Sea water and air enter a low chamber through one pipe of 27.2 mm bore and must leave it upward, spread evenly over a round vessel. The part wanted is the divider above that chamber. It is cemented into a bore of 242 mm. Measured from its underside, the pipe's axis lies 20 mm below. Three posts 14 mm across, with M6 threads, meet the underside on a 66 mm radius at 30, 150 and 270 degrees; the vessel's base, about 0.8 kg, hangs from them when the skimmer is lifted. On top stands a cone whose foot is a ring of 226 mm inside and 233 mm outside diameter. The flow is about 3,300 l/h of water with 2,000 l/h of air. Make 300 a year, for constant use in sea water.

The flow has to slow down and spread, so the openings should total several times the pipe's 581 mm². I drill 91 holes of 6 mm, which is 2,573 mm² or 4.4 times as much. Water and air together then pass at about 0.6 m/s.

The holes lie on five rings 20 mm apart, round one in the centre. At least 14 mm of material stays between them, and the pattern repeats every sixth of a turn. All of them open inside the cone's foot.

The plate is 5 mm cast acrylic sheet, drilled and routed, 241.8 mm across for a cement gap of 0.1 mm. Three 6.6 mm holes pass the post screws. A groove 1 mm deep and 5 mm wide, 233.5 mm across outside, centres the cone and holds its cement.

CAD program (FreeCAD, mm):

```python
"""Bubble plate."""

from math import cos, radians, sin
import FreeCAD as App
import Part
from FreeCAD import Vector

GLUE = 0.1
BODY_BORE = 242
BUBBLE_D = BODY_BORE - 2 * GLUE
BUBBLE_T = 5
HOLE_D, RING_STEP, RINGS = 6, 20, 5
POST_CIRCLE = 66
POST_ANGLE = 30
POSTS = 3
M6_CLEAR = 6.6
CONE_SEAT_D, CONE_SEAT_W, CONE_SEAT = 233.5, 5, 1


def polar(r, angle):
    return Vector(r * cos(radians(angle)), r * sin(radians(angle)), 0)


BUBBLE_HOLES = [Vector(0, 0, 0), *(polar(ring * RING_STEP, (k + (ring % 2 == 0) / 2) * 60 / ring) for ring in range(1, RINGS + 1) for k in range(6 * ring))]
POST_HOLES = [polar(POST_CIRCLE, POST_ANGLE + k * 360 / POSTS) for k in range(POSTS)]

plate = Part.makeCylinder(BUBBLE_D / 2, BUBBLE_T)

holes = [Part.makeCylinder(HOLE_D / 2, BUBBLE_T, p) for p in BUBBLE_HOLES]
holes += [Part.makeCylinder(M6_CLEAR / 2, BUBBLE_T, p) for p in POST_HOLES]

seat_base = Vector(0, 0, BUBBLE_T - CONE_SEAT)
cone_seat = Part.makeCylinder(CONE_SEAT_D / 2, CONE_SEAT, seat_base).cut(
    Part.makeCylinder(CONE_SEAT_D / 2 - CONE_SEAT_W, CONE_SEAT, seat_base)
)

result = plate.cut(holes).cut(cone_seat)
Part.show(result)
```
